I need the fixed half of an AC contactor magnet. It must hold 26 N at 85% voltage without chatter, and let go when the coil is switched off.

Coil: 4,000 turns, 230 V, 50 Hz. Origin: centre of the pole faces; y runs along the row of poles.
- The armature has three pole faces in one plane: 12 in the middle, 7 at each end, 44 overall and 16 thick. It closes through 4 mm.
- The bobbin's bore is 12.8 (y) × 16.9. Its cheeks are 29.2 along y, and its rear end rests on the core 14 behind the faces.
- Two copper shading rings, 1.52 thick with a 3.7 × 16.5 bore and 1.6 wide bars, each go round the outer part of an end pole.
- The case gives 44.3 × 16.5. Its floor is 22 behind the faces, with 1 mm of that for a squeezed pad.

Inside a case at up to 55 °C. 6,000 a year.

The flux alternates at 50 Hz, so the core is a stack of 32 laminations, 0.5 mm each, in M400-50A. At 6,000 a year a stamping die pays. The die also presses three 2 mm dimples, 0.35 deep, into each lamination, and they lock into the next one. Without them the stack couldn't be ground and would work loose under the armature's blows. The end lamination is pierced there instead, so nothing stands out and the stack stays 16 thick.

It is an E, 44 × 21 × 16 mm. The 12 mm middle leg gives 192 mm², so peak flux density is 230 / (4.44 × 50 × 4,000 × 192 × 10⁻⁶) = 1.35 T, short of saturation. Outer legs and yoke carry half the flux, and 7 mm is more than half of 12. Beside the ring slots an outer leg has only 5.3 mm, so the density there rises to 1.35 × 6 / 5.3 = 1.53 T. That is at the knee of the steel's curve, but only for 2 mm. A dimple in an outer leg would leave 5 mm of plain steel and 1.35 × 6 / 5 = 1.62 T, so the dimples sit in the yoke, at the foot of each leg. Across the corner's 9.9 mm diagonal they leave 7.9 mm, more than the leg has. The windows are 9 mm wide and leave the bobbin's cheeks 0.4 mm.

Slots 1.7 wide and 2 deep take the inner bars of the shading rings, which sit 0.5 mm below the faces. Each ring encloses 3.6 mm of pole. Its delayed flux keeps some pull at each current zero. Chatter stops only if the lowest pull stays above 26 N. At 85% voltage the middle leg alone averages 1.15² × 192 × 10⁻⁶ / (4 × 4π × 10⁻⁷) = 50 N, but it has no ring, so its pull falls to zero twice a cycle. Then only the end poles hold, and their pull depends on how closely the faces meet and how hot the rings are. It isn't proven yet: measure it on wire-cut samples, glued as they have no dimples, before the die is ordered.

The middle leg ends 0.2 mm short. That gap breaks the leftover magnetism, so the armature drops. The outer faces are ground after stacking so that they meet flat.

CAD program (CadQuery, mm):

```python
"""Fixed core. z = 0 is the outside of the case floor, 24 behind the pole faces, which look toward +z."""

import cadquery as cq

WALL = 2
RESIDUAL_GAP = 0.2
CORE_L, CORE_STACK, YOKE, MID_LEG, POLE_Z = 44, 16, 7, 12, 24
SHADE_W = 1.7
SHADED = 3.6
CORE_Z = WALL + 1
LAMINATION = 0.5
DIMPLE_D, DIMPLE_DEPTH, DIMPLE_EDGE = 2, 0.35, 2.5  # these lock the laminations together


def block(w, h, z0, z1, at=((0, 0),)):
    """Rectangles sketched at z0 and extruded to z1."""
    return cq.Workplane("XY", origin=(0, 0, z0)).pushPoints(at).rect(w, h).extrude(z1 - z0)


def both_ends(y):
    return [(0, s * y) for s in (1, -1)]


def e_core(back, face):
    """An E of laminations with its back and its pole faces at the given heights."""
    window, way = (CORE_L - MID_LEG) / 2 - YOKE, 1 if face > back else -1
    return block(CORE_STACK, CORE_L, back, face).cut(
        block(CORE_STACK, window, back + way * YOKE, face, both_ends((MID_LEG + window) / 2))
    )


def dimples(x0, x1):
    """Round recesses from x0 to x1, in the yoke at the foot of each leg."""
    end = CORE_L / 2 - DIMPLE_EDGE
    at = [(y, CORE_Z + DIMPLE_EDGE) for y in (-end, 0, end)]
    return cq.Workplane("YZ", origin=(x0, 0, 0)).pushPoints(at).circle(DIMPLE_D / 2).extrude(x1 - x0)


stock = 0

result = (
    e_core(CORE_Z, POLE_Z + stock)
    .cut(block(CORE_STACK, MID_LEG, POLE_Z - RESIDUAL_GAP, POLE_Z + 1))  # so that the armature lets go
    .cut(block(CORE_STACK, SHADE_W, POLE_Z - 2, POLE_Z + 1, both_ends(CORE_L / 2 - SHADED - SHADE_W / 2)))
    .cut(dimples(CORE_STACK / 2 - DIMPLE_DEPTH, CORE_STACK / 2 + 1))
    .cut(dimples(-CORE_STACK / 2 - 1, LAMINATION - DIMPLE_DEPTH - CORE_STACK / 2))  # pierced end lamination, part filled by the next one's dimples
)
```
